- The still part of an optical encoder: it rides on the encoder's shaft and carries the detector and boards.
- Datum: shaft axis; z = 0 is the back of the motor's rear bracket, z rearward.
- Two bearings, 19 mm outside and 5 mm wide, at z = 1 and z = 9, bonded in from the front; 25 N parts their outer rings. A 12.4 mm shaft collar turns behind them.
- Spring tether in front: rear face at z = 3.8, four M2 screws on a 44 mm circle at −8°, 8°, 172° and 193°. Its floating ring has a 26 mm bore.
- Detector board: front face z = 13, two M2 screws at 20.4 mm radius, 143° and 217°.
- Dust ring: 50 mm across, seat z = 12, four M2 screws on a 43.6 mm circle at ±60° and ±120°.
- The shaft's disc seat, 15 mm across, turns from z = 15.3.
- Screws outside, tightened from behind, need all beyond 26 mm radius.
- 20,000 a year.

Everything hangs on one bore, so the housing is a hub with a deck round it: an A380 die casting, with the bore turned and the screw holes tapped.

The bore is 19.02 mm, which leaves 0.02 mm for the adhesive. It runs straight through both bearing seats in one cut and ends at a 1 mm lip at z = 14, which stops the rear bearing. The lip's 16.6 mm opening clears the turning collar, and the hub ends at z = 15, 0.3 mm short of the disc seat.

The hub is 23.4 mm outside at its front end and widens slightly with the draft, so it passes through the tether's floating ring with 1.2 mm all round. Four feet reach down from the deck to meet the tether at z = 3.8.

The deck is 3 mm thick and 51 mm across, inside the 26 mm radius that the outer screws need. Bosses under it make room for threads 4 mm deep for the dust ring's screws, and two pads lift the detector board to z = 13.

The part in CadQuery (millimetres):

```python
"""Encoder housing."""

import math
import cadquery as cq

STOCK = 0.5  # left on the castings' turned faces
BOND_PLAY = 0.02  # in bonded round seats
PITCH = {2: 0.4, 3: 0.5, 4: 0.7}
ENCODER_BEARING = (10, 19, 5, 12.9)  # 6800 ZZ
COVER_PILOT_H = 3.5
BOARD_T = 1.6
HOUSING_D = 51
DECK_Z, DECK_T = 12, 3
HOUSING_HUB_D, HOUSING_HUB_FROM, HOUSING_HUB_TO = 23.4, 1, 15
HOUSING_LIP_D, HOUSING_LIP_Z = 16.6, 14
TETHER_T = 0.3
TETHER_R = 22
TETHER_ANGLES = (-8, 8, 172, 193)  # uneven, so that it goes on one way only
TETHER_EYE = 4.8
TETHER_THREAD = 6.2
TETHER_TOP = COVER_PILOT_H + TETHER_T
DETECTOR_Z = 13
DETECTOR_SCREW_R, DETECTOR_ANGLES = 20.4, (143, 217)  # outside the disc, so that the board is set while the disc turns
RING_H = 12
RING_CIRCLE, RING_ANGLES = 43.6, (60, 120, 240, 300)


def slope(degrees):
    return math.tan(math.radians(degrees))


def polar(radius, degrees):
    return radius * math.cos(math.radians(degrees)), radius * math.sin(math.radians(degrees))


TETHER_SCREWS = [polar(TETHER_R, angle) for angle in TETHER_ANGLES]
DETECTOR_SCREWS = [polar(DETECTOR_SCREW_R, angle) for angle in DETECTOR_ANGLES]
RING_SCREWS = [polar(RING_CIRCLE / 2, angle) for angle in RING_ANGLES]


def turned(*points):
    """A half section of (radius, z) points, revolved about z."""
    return cq.Workplane("XZ").polyline(points).close().revolve(360, (0, 0, 0), (0, 1, 0))


def placed(shape, points, z):
    """Copies of a shape at the (x, y) points, at height z."""
    return cq.Workplane("XY", origin=(0, 0, z)).pushPoints(points).eachpoint(lambda loc: shape.moved(loc), True)


def drill_depth(size, thread):
    return round(thread + 1.6 * PITCH[size], 1)


def tapped_hole(size, thread):
    """A blind tapped hole from z = 0 down: countersink, thread, tap drill and its point."""
    core, deep = (size - PITCH[size]) / 2, drill_depth(size, thread)
    return turned((0, 0), (size / 2 + 0.2, 0), (size / 2, -0.2), (size / 2, -thread), (core, -thread), (core, -deep), (0, -deep - core * slope(20)))


def encoder_housing_casting():
    r, hub, bore = HOUSING_D / 2, HOUSING_HUB_D / 2, ENCODER_BEARING[1] / 2
    under, lip = DECK_Z - DECK_T, HOUSING_LIP_Z - STOCK
    points = [(r, under), (r - 0.15, DECK_Z), (hub - 0.3, DECK_Z), (hub - 0.5, HOUSING_HUB_TO), (HOUSING_LIP_D / 2 - 0.4, HOUSING_HUB_TO), (HOUSING_LIP_D / 2 - 0.25, lip),
              (bore - 0.85, lip), (bore - 0.25, HOUSING_HUB_FROM), (hub, HOUSING_HUB_FROM), (hub + 0.3, under)]
    section = (
        cq.Sketch()
        .polygon(points + points[:1])
        .vertices(cq.selectors.NearestToPointSelector((hub + 0.3, under, 0)))
        .fillet(1)
        .reset()
        .vertices(cq.selectors.NearestToPointSelector((hub - 0.3, DECK_Z, 0)))
        .fillet(0.6)
        .reset()
    )
    foot_z = TETHER_TOP - STOCK
    tether_foot = cq.Solid.makeCone(TETHER_EYE / 2 - 0.2, TETHER_EYE / 2 + 0.1, under - foot_z)
    ring_boss = cq.Solid.makeCone(2.2, 2.4, 3)
    detector_boss = cq.Solid.makeCone(2.6, 2.4, DETECTOR_Z - DECK_Z)
    return (
        cq.Workplane("XZ")
        .placeSketch(section)
        .revolve(360, (0, 0, 0), (0, 1, 0))
        .union(placed(tether_foot, TETHER_SCREWS, foot_z))  # the tether's feet
        .union(placed(ring_boss, RING_SCREWS, under - 3))
        .union(placed(detector_boss, DETECTOR_SCREWS, DECK_Z))
    )


HOUSING_SEAT_R = (ENCODER_BEARING[1] + BOND_PLAY) / 2
HOUSING_BORE = [(HOUSING_SEAT_R + 0.8, HOUSING_HUB_FROM - 0.5), (HOUSING_SEAT_R, HOUSING_HUB_FROM + 0.3), (HOUSING_SEAT_R, HOUSING_LIP_Z), (HOUSING_LIP_D / 2, HOUSING_LIP_Z), (HOUSING_LIP_D / 2, HOUSING_HUB_TO + 1)]
RING_SCREW_L = 16
RING_THREAD = RING_SCREW_L - RING_H - BOARD_T + 4 * PITCH[2]

tether_faces = cq.Workplane("XY", origin=(0, 0, TETHER_TOP - STOCK)).pushPoints(TETHER_SCREWS).circle(TETHER_EYE / 2).extrude(STOCK)
tether_hole = tapped_hole(2, TETHER_THREAD).rotate((0, 0, 0), (1, 0, 0), 180).val()
ring_hole = tapped_hole(2, RING_THREAD).val()

housing = (
    encoder_housing_casting()
    .cut(turned((0, HOUSING_BORE[0][1]), *HOUSING_BORE, (0, HOUSING_BORE[-1][1])))
    .cut(tether_faces)
    .cut(placed(tether_hole, TETHER_SCREWS, TETHER_TOP))
    .cut(placed(ring_hole, RING_SCREWS, DECK_Z))
    .cut(cq.Workplane("XY").pushPoints(DETECTOR_SCREWS).circle(1).extrude(HOUSING_HUB_TO))
)

result = housing
```
